Behind a servo motor's rear bracket sits a holding brake, 79 mm across and reaching 32.5 mm back from the bracket's face; this part covers it and carries the encoder, 38 mm behind that face. The bracket offers a 90 mm spigot 5 mm long with an O-ring, M4 threads at (±43.5, ±27.5), a 3 mm locating pin at (20, 45.5) that stands out 3.25 mm, and four screw heads, 7 mm across and 4 high, at (±28.5, ±44.7). The encoder's base brings a 30 mm pilot 4 mm long, a face O-ring of 78 mm bore, and three M3 screws at radius 30 (40°, 140°, 270°). It must stay within a 100 mm square and leave a key's path to M8 screws at (±40.7, ±40.7); it bears no brake torque, runs hot, must hold IP65, and 6,000 a year are wanted.

With almost no load, this is a lid with two accurate ends. At 6,000 a year a pressure die casting in A380 suits it, turned only at the two seats and the end faces, with 0.8° of draft outside.

The front is bored to 90 mm for 5.5 mm, so the 5 mm spigot never bottoms. Behind that the bore is about 88 mm, some 4 mm clear of the brake all round. The end wall is 4.5 mm thick, starts 1 mm behind the brake, and takes the 30 mm pilot and the M3 threads.

Front notches 5.5 mm deep clear the bracket's screw heads. Rear notches seat the housing's own M4 × 40 screws 6.5 mm deep, so their heads stay 2.5 mm below the encoder's face. Pockets cored from the front stop 4.5 mm short of those seats. A blind 3.4 mm hole takes the pin, so the housing fits one way only. Fluted corners leave the M8 keys their path.

The model, in build123d:

```python
"""Brake housing."""

import functools
import math
from build123d import *

STOCK = 0.5
LEAD_IN = 0.5  # chamfer of spigots, seats and shaft ends
EDGE_BREAK = 0.25  # chamfer of the cut edges that a hand meets
CLEAR = {2: 2.2, 2.5: 2.8, 3: 3.4, 4: 4.5, 5: 5.5}  # clearance holes
UP = (Align.CENTER, Align.CENTER, Align.MIN)


def polar(radius, angle):
    return radius * math.cos(math.radians(angle)), radius * math.sin(math.radians(angle))


def corners(x, y):
    return [(x, y), (-x, y), (-x, -y), (x, -y)]


FLANGE = 100
HOUSING_AT = 158
BASE_AT = 196
HOUSING_L = BASE_AT - HOUSING_AT
BODY_TOP, BODY_SIDE, BODY_CROWN = 49.5, 49.8, 2.2
BAND, FLUTE_R, BAND_EDGE_R = 32, 8.7, 1
CAST_BANDS, CAST_EDGE_R = (32.4, 33), 2.5  # half widths of top and sides between the corner flutes, and the radius that blends the sides into the flutes
FRAME_SCREWS = corners(28.5, 44.7)
HOUSING_SCREWS = corners(43.5, 27.5)
NOTCH_R, FRONT_NOTCH_L, REAR_NOTCH_L = 4.5, 5.5, 6.5  # room for the screw heads in the brake housing
HOUSING_DRAFT, NOTCH_DRAFT = 0.8, 3
BRACKET_PIN = (20, 45.5)
PIN_HOLE_D = 3.4
PIN_HOLE_DEEP = 4
SPIGOT_L = 5
STATOR_D = 90
END_WALL = 4.5
BASE_PILOT_D = 30
BASE_SCREWS = [polar(30, angle) for angle in (40, 140, 270)]


def seat(d, mouth, floor, lead=LEAD_IN):
    """Contour of a bore or of a shaft's seat (negative lead), from its chamfered mouth inward."""
    return [(d / 2 + lead, mouth), (d / 2, mouth + math.copysign(lead, floor - mouth)), (d / 2, floor)]


def half_section(points):
    with BuildSketch(Plane.XZ) as sketch:
        Polygon(*points, align=None)
    return sketch.sketch


def inside_of(contour):
    """What boring takes out."""
    return half_section([(0, contour[0][1]), *contour, (0, contour[-1][1])])


def facing_front(points, z):
    return [Location((x, y, z), (180, 0, 0)) for x, y in points]


def facing_rear(points, z):
    return [Location((x, y, z)) for x, y in points]


def face_outline(part, z):
    """The outer edge of the flat face at z."""
    return part.faces().filter_by(Plane.XY).filter_by_position(Axis.Z, z - 0.01, z + 0.01).sort_by(SortBy.AREA)[-1].outer_wire()


def body_section(top=BODY_TOP, side=BODY_SIDE, bands=(BAND, BAND), side_edge_r=BAND_EDGE_R):
    edge, (wide, high) = side - BODY_CROWN, bands
    with BuildSketch() as sketch:
        with BuildLine():
            for s in (1, -1):
                ThreePointArc((s * edge, -s * high), (s * side, 0), (s * edge, s * high))
                Polyline([(s * x, s * y) for x, y in [(edge, high), (wide, high), (wide, top), (-wide, top), (-wide, high), (-edge, high)]])
        make_face()
        fillet([v for v in sketch.vertices() if abs(v.X) < wide + 1 and abs(v.Y) < high + 1], FLUTE_R)
        fillet([v for v in sketch.vertices() if abs(v.Y) > top - 1], BAND_EDGE_R)
        fillet([v for v in sketch.vertices() if abs(v.X) > edge - 1], side_edge_r)
    return sketch.sketch


def casting_section():
    return body_section(BODY_TOP + 0.1, BODY_SIDE + 0.1, CAST_BANDS, CAST_EDGE_R)


HOUSING_FLOOR = HOUSING_L - END_WALL
HOUSING_MOUTH = [*seat(STATOR_D, 0, SPIGOT_L + 0.5), (44, SPIGOT_L + 1.5)]
HOUSING_PILOT_SEAT = seat(BASE_PILOT_D, HOUSING_L, HOUSING_FLOOR - 1)
POCKET_WEB, CORE_ROUND = 4.5, 2
SIDE_POCKET, TOP_POCKET = [(44.4, 28.4), (40.3, 28.4), (45, 20.8)], [(27.8, 45.2), (20, 45.2), (27.8, 40.2)]


def notch_section(screws):
    """Room for four screw heads, open to the outside."""
    reach = 20
    with BuildSketch() as sketch:
        with Locations([(x + math.copysign(reach / 2 - NOTCH_R, x), y + math.copysign(reach / 2 - NOTCH_R, y)) for x, y in screws]):
            RectangleRounded(reach, reach, NOTCH_R)
    return sketch.sketch


def front_notches():
    return extrude(Pos(0, 0, -STOCK) * notch_section(FRAME_SCREWS), FRONT_NOTCH_L + STOCK, taper=NOTCH_DRAFT)


def corner_pockets(triangle, mouth, floor):
    """A cored pocket in each of four corners."""
    with BuildPart() as pockets:
        with BuildSketch(Plane.XY.offset(mouth)):
            Polygon(*triangle, align=None)
            offset(amount=CORE_ROUND)
        extrude(amount=abs(floor - mouth), dir=(0, 0, floor - mouth), taper=1.1)
        fillet(pockets.edges().filter_by_position(Axis.Z, floor - 0.01, floor + 0.01), 0.8)
        mirror(about=Plane.YZ)
        mirror(about=Plane.XZ)
    return pockets.part


def side_pockets():
    return corner_pockets(SIDE_POCKET, -STOCK, HOUSING_L - REAR_NOTCH_L - POCKET_WEB)


@functools.cache
def brake_housing_casting():
    rear = HOUSING_L + STOCK
    with BuildPart() as part:
        extrude(Pos(0, 0, -STOCK) * casting_section(), rear + STOCK)
        draft(part.faces().filter_by(Plane.XY, reverse=True), Plane.XY.offset(-STOCK), HOUSING_DRAFT)
        revolve(inside_of([(44.6, -STOCK), (43.8, HOUSING_FLOOR - 1), (42.8, HOUSING_FLOOR), (14.6, HOUSING_FLOOR), (14.2, rear)]), Axis.Z, mode=Mode.SUBTRACT)
        add(front_notches(), mode=Mode.SUBTRACT)
        extrude(Pos(0, 0, rear) * notch_section(HOUSING_SCREWS), -REAR_NOTCH_L - STOCK, taper=NOTCH_DRAFT, mode=Mode.SUBTRACT)
        add(side_pockets(), mode=Mode.SUBTRACT)
        add(corner_pockets(TOP_POCKET, rear, FRONT_NOTCH_L + POCKET_WEB - 1), mode=Mode.SUBTRACT)
    return part.part


with BuildPart() as part:
    add(brake_housing_casting())
    Box(2 * FLANGE, 2 * FLANGE, HOUSING_L, align=UP, mode=Mode.INTERSECT)
    for contour in (HOUSING_MOUTH, HOUSING_PILOT_SEAT):
        revolve(inside_of(contour), Axis.Z, mode=Mode.SUBTRACT)
    chamfer(face_outline(part, HOUSING_L).edges(), EDGE_BREAK)
    with Locations(HOUSING_SCREWS):
        Hole(CLEAR[4] / 2)
    with Locations(facing_front([BRACKET_PIN], 0)):
        Hole(PIN_HOLE_D / 2, PIN_HOLE_DEEP)
    with Locations(facing_rear(BASE_SCREWS, HOUSING_L)):
        Hole(3 / 2, END_WALL + 1)

result = part.part
```
